- What it does: leads a small blower's air onto fresh plastic under a 3D printer's nozzle.
- Datum: nozzle tip, which is also the print's top surface; x right, y back, z up.
- Blower: its outlet opens downward at z = 11. Outside, it reaches from x = -16.5 to 2 and y = -38 to -23; its walls are 1.2 mm thick.
- Fixing: a leg with a flat front at y = -23, from x = 7 to 14, with a screw hole for a 2.9 mm thread-forming screw at x = 11, z = 6.
- Heater block, 260 °C: x = -8 to 8, from y = -9 backward, z = 6 to 18. It must not be chilled.
- A round probe guard, 19.6 mm across, stands at x = 24, y = -15.
- The head moves over the print at 200 mm/s.
- 100 pieces a year.

There are only 11 mm between blower and print, and the air has to turn from downward to backward in them. The duct is a flat shell with an inlet of 16 x 12 mm. On the right the inlet ends at x = 1, under the blower's wall. An inlet as far as x = 2.5 would reach 0.5 mm past the blower, and some air would escape upward through that slot. The duct's roof slopes down to z = 5 at the mouth, so the air leaves below the heater block. The floor ends 6 mm before the mouth, which lets the stream turn down toward the nozzle's tip.

The mouth is 17 mm wide and stops at y = -14, 5 mm in front of the block. That is close for ABS when the blower is off, and it needs a test.

The underside is at z = 1, so a badly curled print can still touch it. The floor is 1.3 mm thick to leave height for the air.

One screw holds the duct, with 6 mm of plastic under its sunk head. The flat top lies under the blower, which steadies it. It prints with its front down and its mouth up; the supports come out through the inlet.

CAD program (CadQuery, mm):

```python
"""Fan duct. Turns the blower's air toward the nozzle's tip: its floor ends short, and its roof slopes down."""

import cadquery as cq

M3_SINK = 6.2
HEAD_LOW = 11
COVER_Y = -23
BLOCK_Y = (-9, 14)
HOT_GAP = 5
BLOWER_T = 15
DUCT_SCREW = (11, 6)
DUCT_LIP, DUCT_FLOOR, DUCT_ROOF, DUCT_WALL = -20, 2.3, 5, 1.5  # the outlet, 20 x 4.5, looks down at the nozzle's tip

front, left, right, mouth, t = COVER_Y - BLOWER_T, -20, 17, BLOCK_Y[0] - HOT_GAP, DUCT_WALL
step = DUCT_SCREW[0] - 4.3

air = (
    cq.Workplane("YZ", origin=(left, 0, 0))
    .polyline([(front + t, HEAD_LOW), (front + t, 5), (front + t + 3, DUCT_FLOOR), (DUCT_LIP, DUCT_FLOOR), (DUCT_LIP, 0), (mouth, 0), (mouth, DUCT_ROOF),
               (mouth - 1.2, DUCT_ROOF), (COVER_Y - t, HEAD_LOW - t), (COVER_Y - t, HEAD_LOW)])
    .close()
    .extrude(right - left)
)
air = air.intersect(
    cq.Workplane("XY")
    .polyline([(-15, front), (1, front), (1, COVER_Y - t), (5.2, DUCT_LIP), (5.2, mouth), (-12, mouth), (-15, DUCT_LIP)])
    .close()
    .extrude(HEAD_LOW)
)  # the inlet's right edge lies under the blower's wall

duct = (
    cq.Workplane("YZ", origin=(left, 0, 0))
    .polyline([(front, HEAD_LOW), (front, 1.8), (front + 0.8, 1), (mouth, 1), (mouth, 6), (COVER_Y, HEAD_LOW)])
    .close()
    .extrude(step - left)
)
duct = duct.union(
    cq.Workplane("YZ", origin=(step, 0, 0))
    .polyline([(front, HEAD_LOW), (front, 1.8), (front + 0.8, 1), (COVER_Y, 1), (COVER_Y, HEAD_LOW)])
    .close()
    .extrude(right - step)
)
duct = duct.cut(
    cq.Workplane("XY")
    .polyline([(left, front), (left + 4, front), (left, front + 4)])
    .close()
    .extrude(HEAD_LOW)
)
duct = duct.cut(
    cq.Workplane("XZ", origin=(0, mouth, 0))
    .polyline([(left, 1), (left + 2, 1), (left, 3)])
    .close()
    .extrude(mouth - front)
)
duct = duct.cut(air)
duct = (
    duct.copyWorkplane(cq.Workplane("XZ", origin=(0, front, 0)))
    .pushPoints([DUCT_SCREW])
    .cboreHole(3.2, M3_SINK, BLOWER_T - 6, BLOWER_T)
)

result = duct
```
